The hood of a laboratory machine is lifted by a long tubular handle on two posts, 640 mm apart. This is the post; 120 are needed a year.

- It stands on the hood's metal skin, which is the datum. An M6 screw comes from behind and reaches 12 mm past that face.
- A 5 mm acrylic pane lies on the skin, with a 17 mm hole round the post. The pane grows with heat and must not be touched.
- The handle is a stainless tube, 28 mm across with a 2 mm wall. Its axis is 71 mm from the skin, and it has a 10.2 mm hole facing the post.
- Someone tugging at the locked hood pulls with up to 370 N on one post. Lifting adds 60 N across it, at the handle's axis.
- Touched all day and wiped with disinfectant.

The post joins a stainless tube and is handled daily, so it is 304 stainless too, welded to the tube and polished with it. It is a plain turned part, made from bar in two chuckings.

At 14 mm across it leaves 1.5 mm to the pane all round. The body is 57 mm long, so its shoulder just meets the tube's surface: 71 - 14 = 57. A spigot 10 mm across and 5 long enters the tube's hole and holds the post in place for welding. The flat shoulder leaves almost 2 mm open at its edges against the round tube, which gives the weld room.

The foot has a blind M6 thread 14 mm deep, so the screw can't bottom at 12. Lifting bends the foot with 60 x 71 = 4.3 N m. Round the thread that is about 16 MPa, so the post is thick enough. Both ends are chamfered by 0.5 mm.

The model, in build123d:

```python
"""Handle post."""

import math
from functools import cache
from build123d import *

UP = (0, 0, 1)
PITCH = {2.5: 0.45, 3: 0.5, 4: 0.7, 5: 0.8, 6: 1, 8: 1.25, 10: 1.5, 16: 1.5}
LEAD_IN = 0.5
PANE_T = 5
HANDLE_D = 28
HANDLE_OFF = 66
POST_D = 14
POST_SPIGOT = 10


def facing(at, way):
    """The place at a point whose z axis points that way."""
    return Location(Plane(origin=at, z_dir=way))


def outline(plane, corners):
    """A sketch through corners (u, v), or (u, v, radius) where they are rounded."""
    points, turns = [Vector(*c[:2]) for c in corners], []
    for k, corner in enumerate(corners):
        at, r = points[k], corner[2] if len(corner) > 2 else 0
        back, on = (points[k - 1] - at).normalized(), (points[(k + 1) % len(points)] - at).normalized()
        half = math.radians(back.get_angle(on)) / 2
        reach = r / math.tan(half) if r else 0
        turns.append((at + back * reach, at + (back + on).normalized() * (r / math.sin(half) - r) if r else None, at + on * reach))
    with BuildSketch(plane) as sketch:
        with BuildLine():
            for (start, middle, end), (following, _, _) in zip(turns, turns[1:] + turns[:1]):
                if middle is not None:
                    ThreePointArc(start, middle, end)
                if (following - end).length > 1e-6:
                    Line(end, following)
        make_face()
    return sketch.sketch


def turned(profile, mode=Mode.ADD):
    """A profile of (radius, z) revolved about z."""
    revolve(outline(Plane.XZ, profile), Axis.Z, mode=mode)


def bosses(points, way, d, length, mode=Mode.ADD):
    with Locations(*[facing(p, way) for p in points]):
        Cylinder(d / 2, length, align=(Align.CENTER, Align.CENTER, Align.MIN), mode=mode)


def holes(points, way, d, depth):
    bosses(points, way, d, depth, Mode.SUBTRACT)


def blind_threads(points, way, m, depth):
    """Tapped holes whose drill goes three pitches deeper."""
    holes(points, way, m, depth)
    holes(points, way, round(m - PITCH[m] + 0.01, 1), depth + 3 * PITCH[m])


POST_H = HANDLE_OFF + PANE_T - HANDLE_D / 2
POST_PROFILE = [(POST_D / 2 - LEAD_IN, 0), (POST_D / 2, LEAD_IN), (POST_D / 2, POST_H), (POST_SPIGOT / 2, POST_H),
                (POST_SPIGOT / 2, POST_H + 4.5), (POST_SPIGOT / 2 - LEAD_IN, POST_H + 5)]
POST_THREAD = 14


@cache
def make_handle_post():
    with BuildPart() as part:
        turned([(0, 0), *POST_PROFILE, (0, POST_H + 5)])
        blind_threads([(0, 0, 0)], UP, 6, POST_THREAD)
    return part.part


result = make_handle_post()
```
